Design the arm of our water pump pliers that holds the setting; it carries one jaw and one handle. Datum: pivot centre in the smallest setting, x toward the handle ends, y toward the other handle.

- The other arm passes through this one. Its neck is 4 mm thick and swings 70°; its 7 mm handle must be threaded through first.
- It carries a pin, 8.8 mm round and 7.0 mm across one flat, which faces -x with the jaws shut.
- The pivot moves 32.4 mm along a line 27.5° below x, in steps under 6 mm. It must be free to do so with the handles spread 62.5°, and held while they are spread less than 40°.
- The jaw tips meet at (-35.6, -31.7). The closing line rises from there at 52°; this arm's jaw lies above it.
- A grip, 10 mm thick and at least 12.2 mm wide outside, starts at (79.5, -25.7) and slopes 2° away from the other handle.

Loads: 300 N at x = 170, up to 3 kN at the pin. Head at most 13 mm thick. Damp use. 100,000 a year.

The neck has to be guided on both faces, so this arm is a box: a 4.15 mm passage between two cheeks of 2.9 mm, with rims that bring the head to 11 mm. It is drop forged in C45, with 6° of draft and R1.5 edges, then milled and hardened. Hot and still soft, the cheeks can be spread to let the 7 mm handle through.

Seven 9.05 mm seats at 5.4 mm pitch make the slot. They overlap into 7.39 mm throats, which pass the pin's 7.0 mm flat and stop its 8.8 mm round. The slot goes through both cheeks in one set-up, so the seats line up.

Across the first seat the section modulus is about 400 mm³, so 300 N × 170 mm gives 130 MPa. The handle works harder: at the grip's mouth its section modulus is about 115 mm³, so 300 N × 90.5 mm gives 236 MPa. Hardened and tempered, C45 yields at 430 MPa or more, so both hold. The passage ends are arcs left by a 63 mm disc cutter run in from both edges. Teeth are broached straight across a 9 mm pad, with a V recess for pipe. Dimples in the handle key the grip. C45 rusts in the damp, so the arm is blackened, and oiled once the grip is on.

The model, in FreeCAD:

```python
"""Outer arm."""

import math

import FreeCAD as App
import Part
from FreeCAD import Vector

JAW_WIDTH = 9
RIM_THICK, BOX_THICK, SHANK_THICK, NECK_THICK = 11, 10, 7, 4
DRAFT, PAD_DRAFT, RIM_DRAFT, RECESS_DRAFT = 6, 12, 20, 10
EDGE_R, PAD_FILLET = 1.5, 2
CHEEK_CHAMFER = 0.3
TAPER_FROM, TAPER_TO = 48, 75  # the outer shank thins from box to handle
RECESS_AT, RECESS_ANGLE, RECESS_LENGTH, RECESS_WIDTH, RECESS_DEPTH = (57, -24), -2, 40.5, 5.5, 0.6
SLOT_ANGLE, SEATS, SEAT_PITCH, SEAT_D, RIM_WIDTH = -27.5, 7, 5.4, 9.05, 17
CUSP_R = 0.6  # on the edge that the pin's round side slides past
TRAVEL = (SEATS - 1) * SEAT_PITCH
PASSAGE_WIDTH, DISC_D = NECK_THICK + 0.15, 63
DISC_RUNS = [((15.5, 14), (33.5, 6.2)), ((20, -30.3), (9.8, -25))]
GRIP_MOUTH = 79.5
DIMPLES, DIMPLE_FROM, DIMPLE_PITCH, DIMPLE_D, DIMPLE_DEPTH = 6, 35, 15, 5, 0.6  # in both faces of a handle; they key the grip
SLOT = App.Placement(Vector(0, 0, 0), Vector(0, 0, 1), SLOT_ANGLE)
TURNED_OVER = App.Placement(Vector(0, 0, 0), Vector(1, 0, 0), 180)
UPPER_JAW = App.Placement(Vector(-35.6, -31.7, 0), Vector(0, 0, 1), 52)  # x runs from the tips along the closing line, y into the jaw
LOWER_HANDLE = App.Placement(Vector(GRIP_MOUTH, -25.7, 0), Vector(0, 0, 1), -2) * TURNED_OVER


def placed(frame, rows):
    """The rows of a jaw or handle, in the arm's coordinates."""
    return [(*tuple(frame.multVec(Vector(x, y, 0)))[:2], r) for x, y, r in rows]


HANDLE = [(-8, 5.4, 300), (50, 5.5, 1500), (126, 4.7, 4.5), (126, -4.7, 4.5), (22, -4.4, 300), (-8, -5.7, 35)]
PAD = [(-1.5, -1.2, 1.5), (-1.5, 3.3, 1.5), (13, 10.8, 4), (27, 6, 3.5), (27, -1.2, 1.5), (24, -1.2, 2), (16, 1.8, 4), (8, -1.2, 4)]
JAW = [(23, -1, 2), (15, 4, 2), (-2, -1, 2), (-2, 3.4, 2), (11.5, 10.8, 30)]
BOX = [(-30, 4, 2.5), (34, -29.2, 45), *placed(LOWER_HANDLE, HANDLE), (40, -5, 200), (-16, 20, 23)]
OUTER_JAW = [(-33.3, -3.5, 60), (-27, 7.5, 2), *placed(UPPER_JAW, [(39, -1, 2), *JAW])]
TIP_LAND = 1.2
TIP_TEETH = ((7.8, 0), 6, 0.45)
UPPER_TEETH = [TIP_TEETH, ((17.5, 4), 5, 0.9), ((25, 0.6), 4, 0.8), ((30.5, 0.9), 5, 0.45)]
THROAT = (35.3, 1.3)


def corner_arcs(rows):
    """The arc at each corner, counterclockwise: centre, radius (negative in a hollow), outward normals at its ends."""
    points = [Vector(x, y, 0) for x, y, _ in rows]
    sides = list(zip(points, points[1:] + points[:1]))
    if sum(a.cross(b).z for a, b in sides) < 0:
        return corner_arcs(rows[::-1])
    headings = [(b - a).normalize() for a, b in sides]
    normals = [Vector(heading.y, -heading.x, 0) for heading in headings]
    arcs = []
    for (x, y, r), before, after in zip(rows, normals[-1:] + normals[:-1], normals):
        radius = math.copysign(r, before.cross(after).z)
        centre = Vector(x, y, 0) - (before + after) * (radius / (1 + before.dot(after)))
        arcs.append((centre, radius, before, after))
    return arcs


def outline(arcs, inset, level):
    """The edges of a rounded outline, arcs and lines in turn; a sharp corner has no arc."""
    runs = []
    for centre, radius, before, after in arcs:
        centre = centre + Vector(0, 0, level)
        runs.append([centre + normal * (radius - inset) for normal in (before, (before + after).normalize(), after)])
    edges = []
    for run, following in zip(runs, runs[1:] + runs[:1]):
        if not run[0].isEqual(run[2], 1e-6):
            edges.append(Part.Arc(*run).toShape())
        edges.append(Part.LineSegment(run[2], following[0]).toShape())
    return edges


def drafted(rows, height, angle):
    """A body on a rounded outline: cones at the corners, planes between them."""
    up = Vector(0, 0, 1)
    lean = height * math.tan(math.radians(angle))
    arcs = corner_arcs(rows)
    foot, head = outline(arcs, 0, 0), outline(arcs, lean, height)
    faces = [Part.Face(Part.Wire(edges)) for edges in (foot, head)]
    for centre, radius, before, after in arcs:
        first = before if radius > 0 else after * -1
        sweep = math.degrees(before.getAngle(after))
        cone = Part.makeCone(abs(radius), abs(radius - lean), height, centre, up, sweep)
        cone = cone.rotated(centre, up, math.degrees(math.atan2(first.y, first.x)))
        faces += [face for face in cone.Faces if isinstance(face.Surface, Part.Cone)]
    for low, high in zip(foot[1::2], head[1::2]):
        (a, b), (d, c) = [[vertex.Point for vertex in edge.Vertexes] for edge in (low, high)]
        faces.append(Part.Face(Part.makePolygon([a, b, c, d, a])))
    return Part.Solid(Part.Shell(faces))


def drafted_slot(length, width, height, angle):
    """A round-ended body along x, centred on the origin, that narrows upwards."""
    up = Vector(0, 0, 1)
    reach, low = (length - width) / 2, width / 2
    high = low - height * math.tan(math.radians(angle))
    section = [(-low, 0), (low, 0), (high, height), (-high, height), (-low, 0)]
    middle = Part.Face(Part.makePolygon([Vector(-reach, y, z) for y, z in section])).extrude(Vector(2 * reach, 0, 0))
    ends = []
    for x, turn in ((reach, -90), (-reach, 90)):
        centre = Vector(x, 0, 0)
        ends.append(Part.makeCone(low, high, height, centre, up, 180).rotated(centre, up, turn))
    return middle.multiFuse(ends).removeSplitter()


def level_faces(shape, height):
    """The flat faces of a shape that lie at one height."""
    return [face for face in shape.Faces if all(abs(vertex.Z - height) < 0.01 for vertex in face.Vertexes)]


def forged_half(rows, thick, above=None):
    """What one die forms of a flat body: drafted from the parting, its edge rounded."""
    half = drafted(rows, thick / 2, DRAFT)
    if above is not None:
        half = half.cut(above)
    flanks = [face for face in half.Faces if min(vertex.Z for vertex in face.Vertexes) < 1]
    rims = [edge for face in flanks for edge in face.Edges if min(vertex.Z for vertex in edge.Vertexes) > 1]
    return half.makeFillet(EDGE_R, rims)


def jaw_half(rows, jaw, stock):
    """A flat body with the raised pad of its jaw, blended in."""
    pad = drafted(placed(jaw, PAD), SHANK_THICK, PAD_DRAFT)
    half = forged_half(rows, SHANK_THICK).fuse(pad).removeSplitter()

    def meets_pad(edge):
        middle = Part.Vertex(edge.valueAt((edge.FirstParameter + edge.LastParameter) / 2))
        return pad.distToShape(middle)[0] < 0.001

    level = level_faces(half, SHANK_THICK / 2)
    half = half.makeFillet(PAD_FILLET, [edge for face in level for edge in face.Edges if meets_pad(edge)])
    ground_off = Part.makeBox(200, 200, SHANK_THICK, Vector(-100, -100, JAW_WIDTH / 2 + stock))
    return half.cut(ground_off)


def above_shank(drop=0):
    """All that lies above the face of the outer arm, or above a floor so far below it."""
    high, low = BOX_THICK / 2 - drop, SHANK_THICK / 2 - drop
    side = [(-50, high, 0), (TAPER_FROM, high, 150), (TAPER_TO, low, 25), (220, low, 0), (220, BOX_THICK, 0), (-50, BOX_THICK, 0)]
    profile = Part.Face(Part.Wire(outline(corner_arcs(side), 0, -60)))
    return profile.extrude(Vector(0, 0, 120)).rotated(Vector(0, 0, 0), Vector(1, 0, 0), 90)


def dimples(frame):
    """What a die sinks into the face of a handle."""
    spots = placed(frame, [(DIMPLE_FROM + k * DIMPLE_PITCH, 0, 0) for k in range(DIMPLES)])
    floor_r = DIMPLE_D / 2 - DIMPLE_DEPTH * math.tan(math.radians(RECESS_DRAFT))
    return Part.makeCompound(
        [
            Part.makeCone(DIMPLE_D / 2, floor_r, DIMPLE_DEPTH, Vector(x, y, SHANK_THICK / 2), Vector(0, 0, -1))
            for x, y, _ in spots
        ]
    )


def teeth_profile(runs):
    """What is broached off a jaw to leave its tip and teeth, in the jaw's coordinates."""
    crest = Vector(TIP_LAND, 0, 0)
    points = [(-3, -4), (-3, 6), (0, 6), (0, 0), (TIP_LAND, 0)]
    for end, count, depth in runs:
        step = (Vector(*end, 0) - crest) * (1 / count)
        for _ in range(count):
            root = crest + step * 0.5 + Vector(-step.y, step.x, 0).normalize() * depth
            crest = crest + step
            points += [(root.x, root.y), (crest.x, crest.y)]
    return points + [THROAT, (THROAT[0], -4), points[0]]


def outer_forging(stock=0):
    """stock: what is ground off the rims and pads."""
    rim = drafted_slot(TRAVEL + RIM_WIDTH, RIM_WIDTH, 1 + stock, RIM_DRAFT)
    rim.Placement = SLOT * App.Placement(Vector(TRAVEL / 2, 0, RIM_THICK / 2 - 1), App.Rotation())
    recess = drafted_slot(RECESS_LENGTH, RECESS_WIDTH, SHANK_THICK / 2, RECESS_DRAFT)
    recess.Placement = App.Placement(Vector(*RECESS_AT, BOX_THICK / 2), Vector(0, 0, 1), RECESS_ANGLE) * TURNED_OVER
    recess = recess.common(above_shank(RECESS_DEPTH))
    half = (
        forged_half(BOX, BOX_THICK, above_shank())
        .fuse(jaw_half(OUTER_JAW, UPPER_JAW, stock))
        .fuse(rim)
        .cut(recess)
        .cut(dimples(LOWER_HANDLE))
    )
    return half.fuse(half.mirror(Vector(0, 0, 0), Vector(0, 0, 1))).removeSplitter()


disc_runs = []
for start, end in DISC_RUNS:
    start, end = Vector(*start, -PASSAGE_WIDTH / 2), Vector(*end, -PASSAGE_WIDTH / 2)
    ahead = (end - start).normalize() * (DISC_D / 2)
    aside = Vector(-ahead.y, ahead.x, 0)
    sides = [
        Part.LineSegment(start - aside, end - aside),
        Part.Arc(end - aside, end + ahead, end + aside),
        Part.LineSegment(end + aside, start + aside),
        Part.Arc(start + aside, start - ahead, start - aside),
    ]
    face = Part.Face(Part.Wire([side.toShape() for side in sides]))
    disc_runs.append(face.extrude(Vector(0, 0, PASSAGE_WIDTH)))
passage = disc_runs[0].fuse(disc_runs[1]).removeSplitter()

arm = outer_forging().cut(passage).removeSplitter()
mouth = []
for height in (-PASSAGE_WIDTH / 2, PASSAGE_WIDTH / 2):
    cheeks = level_faces(arm, height)
    lines = [edge for face in cheeks for edge in face.Edges if isinstance(edge.Curve, Part.Line)]
    mouth.append(max(lines, key=lambda edge: edge.CenterOfMass.y))
arm = arm.makeChamfer(CHEEK_CHAMFER, mouth)

# the seats' outline, clockwise: the ends of its arcs and a point within each, in turn
seat_r, half_pitch = SEAT_D / 2, SEAT_PITCH / 2
cusp_y = math.sqrt(seat_r**2 - half_pitch**2)
round_y = math.sqrt((seat_r + CUSP_R) ** 2 - half_pitch**2)  # the centre of a rounded cusp
touch = Vector(half_pitch, round_y, 0) * (seat_r / (seat_r + CUSP_R))
path = [Vector(half_pitch, -cusp_y, 0), Vector(-seat_r, 0, 0)]
for k in range(SEATS - 1):
    x = k * SEAT_PITCH
    path += [
        Vector(x + touch.x, touch.y, 0),
        Vector(x + half_pitch, round_y - CUSP_R, 0),
        Vector(x + SEAT_PITCH - touch.x, touch.y, 0),
        Vector(x + SEAT_PITCH, seat_r, 0),
    ]
path[-1] = Vector(TRAVEL + seat_r, 0, 0)  # the last seat is round to its far end
for k in range(SEATS - 2, 0, -1):
    path += [Vector(k * SEAT_PITCH + half_pitch, -cusp_y, 0), Vector(k * SEAT_PITCH, -seat_r, 0)]
path.append(path[0])
seats = Part.Wire([Part.Arc(*path[i : i + 3]).toShape() for i in range(0, len(path) - 1, 2)])
slot = Part.Face(seats).extrude(Vector(0, 0, 2 * RIM_THICK))
slot.Placement = SLOT * App.Placement(Vector(0, 0, -RIM_THICK), App.Rotation())

broached = Part.makePolygon([Vector(x, y, -JAW_WIDTH) for x, y in teeth_profile(UPPER_TEETH)])
teeth = Part.Face(broached).extrude(Vector(0, 0, 2 * JAW_WIDTH))
teeth.Placement = UPPER_JAW

result = arm.cut(slot).cut(teeth).removeSplitter()
Part.show(result)
```
